A double-acting piston that turns a pinion by half a turn, 600 a year. It runs in a 22 mm hard-anodised bore at up to 8 bar.

Measure along the bore from the pinion's axis, which crosses 17 mm from the bore's. The pinion has 24 teeth of module 0.8, 20°. The stroke is 30.2 mm, with 0.5 mm more at each end for trim. The pinion's window opens the bore over ±8.9 mm, and no seal may reach it. Seals are 22 × 16 × 2.55 mm and guide rings 22 × 20 × 1.5 mm.

At one end the piston lands on a 6.5 mm stop screw, tip at 46.1 mm, with about 730 N. From the other end an M10 shock absorber reaches in, its axis 18 mm from the pinion's, its front at 23 mm, its plunger 8 mm long. It should be well used without bottoming. The rack must be turned to the pinion once the piston is in the bore.

Seals, rack and absorber share one bar, so the length comes first. At 62 mm the trailing seal stops 3.2 mm short of the pinion's window, or 2.7 mm at full trim. The end faces then reach 46.1 mm, where the stop screw stands.

A pocket 11 mm wide and 24 mm deep lets the absorber in and presses its plunger 7.1 mm, or 7.6 mm with trim. It follows the absorber's axis, 1 mm off the piston's and away from the teeth, which leaves 1.9 mm under the tooth roots and 1.5 mm under the seal groove.

The steel is 21.7 mm across, so only guide rings and seals touch the bore. The rack's flat fills the length between the guide grooves. Two 2 mm holes in the stop face take a pin wrench for turning it.

I turn it from 16MnCr5, mill the flat and pocket, cut the rack, case-harden, and grind under the guide rings.

The model, in build123d:

```python
"""Rack piston, drawn at mid-stroke: Y runs along the bore from the pinion's axis, and X = Z = 0 is the bore's own axis.

The pinion lies toward -Z, the stop screw toward -Y and the absorber toward +Y.
"""

import math
from typing import NamedTuple
from build123d import *

PY = (0, 1, 0)
NY = (0, -1, 0)
BOTH = (1, -1)
UNDER_BASE = (Align.CENTER, Align.CENTER, Align.MAX)
EDGE = 0.4
BORE_D = 22
BORE_Z = 17
MODULE, TEETH, PRESSURE_ANGLE, BACKLASH = 0.8, 24, 20, 0.06
PITCH_R = MODULE * TEETH / 2
TOOTH_PITCH = math.pi * MODULE
PISTON_D, PISTON_END = BORE_D - 0.3, 31  # the steel stays off the bore
PISTON_SEAL = (BORE_D, 16, 2.55)
SEAL_GROOVE_Y, SEAL_GROOVE_W = 28.5, 3
GUIDE_RING = (BORE_D, 20, 1.5)  # outside, groove, width; it bears the teeth's side load, and stays clear of the pinion at full trim
GUIDE_GROOVE_Y, GUIDE_GROOVE_W = 25.5, 1.6
RACK_PITCH_Z = PITCH_R - BORE_Z
RACK_END, RACK_GAPS = GUIDE_GROOVE_Y - GUIDE_GROOVE_W / 2, 17  # racks, teeth and bores are greased
PISTON_POCKET_D, PISTON_POCKET_DEPTH, PISTON_POCKET_Z = 11, 24, 1  # set off the axis, away from the rack's roots
WRENCH_X, WRENCH_D, WRENCH_DEPTH = 5.3, 2, 3  # a pin wrench clocks the rack by two holes in the stop face


class Holes(NamedTuple):
    """A pattern of like holes. Depths are measured from the face, to the end of the full diameter."""

    name: str
    at: list
    into: tuple
    d: float
    depth: float
    thread: float = 0
    thread_depth: float = 0
    seat: tuple = ()  # flat counterbore: diameter, depth
    lead: float = 0.25  # chamfer at the mouth
    reamed: bool = False
    point: float = 140  # the drill's point; 180 leaves a flat floor
    clear: float = 0  # the counterbore goes on so far outside a slanted face


def drilled(name, at, into, d, depth, lead=0):
    """A plain drilled hole, with the drill's 118 degree point."""
    return Holes(name, at, into, d, depth, lead=lead, point=118)


def cut_holes(patterns):
    """Cuts the patterns out of the part that is being built."""
    for h in patterns:
        steps = [(d / 2, depth) for d, depth in (h.seat or (0, 0), (h.thread, h.thread_depth), (h.d, h.depth)) if d]
        steps = [s for k, s in enumerate(steps) if k == 0 or s[1] > steps[k - 1][1]]
        outline, top = [(0, -h.clear), (steps[0][0] + h.lead, -h.clear)], h.lead or None
        for r, depth in steps:
            outline += [(r, top)] * (top is not None) + [(r, depth)] * (depth > (top or 0))
            top = depth
        outline.append((0, max(top, h.lead) + (h.d / 2 / math.tan(math.radians(h.point / 2)) if h.point < 180 else 0)))
        with BuildPart(mode=Mode.PRIVATE) as tool:
            with BuildSketch(Plane.XZ):
                Polygon(*outline, align=None)
            revolve(axis=Axis.Z)
        with Locations(*[Plane(p, z_dir=h.into) for p in h.at]):
            add(tool.part, mode=Mode.SUBTRACT)


def turned(outline, axis=Axis.Z):
    """A solid of revolution from (radius, height) points."""
    with BuildPart(mode=Mode.PRIVATE) as part:
        with BuildSketch(Plane(origin=(0, 0, 0), x_dir=(0, 1, 0), z_dir=Vector(0, 1, 0).cross(axis.direction)) if axis == Axis.X else Plane.XY if axis == Axis.Y else Plane.XZ):
            Polygon(*outline, align=None)
        revolve(axis=axis)
    return part.part


PISTON_GROOVES = [(GUIDE_GROOVE_Y, GUIDE_GROOVE_W, GUIDE_RING[1]), (SEAL_GROOVE_Y, SEAL_GROOVE_W, PISTON_SEAL[1])]  # middle, width, diameter
PISTON_POCKET = Holes("absorber pocket", [(0, PISTON_END, PISTON_POCKET_Z)], NY, PISTON_POCKET_D, PISTON_POCKET_DEPTH, lead=0.5, point=180)
WRENCH_HOLES = drilled("pin wrench holes", [(s * WRENCH_X, -PISTON_END, 0) for s in BOTH], PY, WRENCH_D, WRENCH_DEPTH)

r = PISTON_D / 2
half = [p for y, w, d in PISTON_GROOVES for p in ((r, y - w / 2), (d / 2, y - w / 2), (d / 2, y + w / 2), (r, y + w / 2))]
half += [(r, PISTON_END - EDGE), (r - EDGE, PISTON_END), (0, PISTON_END)]
slope, tip, root = math.tan(math.radians(PRESSURE_ANGLE)), RACK_PITCH_Z - MODULE, RACK_PITCH_Z + 1.25 * MODULE
gap = TOOTH_PITCH / 4 + BACKLASH / 2
with BuildPart() as piston:
    add(turned([(u, -v) for u, v in half[::-1]] + half, Axis.Y))
    with Locations((0, 0, tip)):  # flat for the rack
        Box(BORE_D, 2 * RACK_END, BORE_D, align=UNDER_BASE, mode=Mode.SUBTRACT)
    with BuildSketch(Plane.YZ):  # tooth gaps
        with GridLocations(TOOTH_PITCH, 1, RACK_GAPS, 1):
            Polygon((-gap - MODULE * slope, tip), (gap + MODULE * slope, tip), (gap - 1.25 * MODULE * slope, root), (1.25 * MODULE * slope - gap, root), align=None)
    extrude(amount=BORE_D / 2, both=True, mode=Mode.SUBTRACT)
    cut_holes([PISTON_POCKET, WRENCH_HOLES])

result = piston.part
```
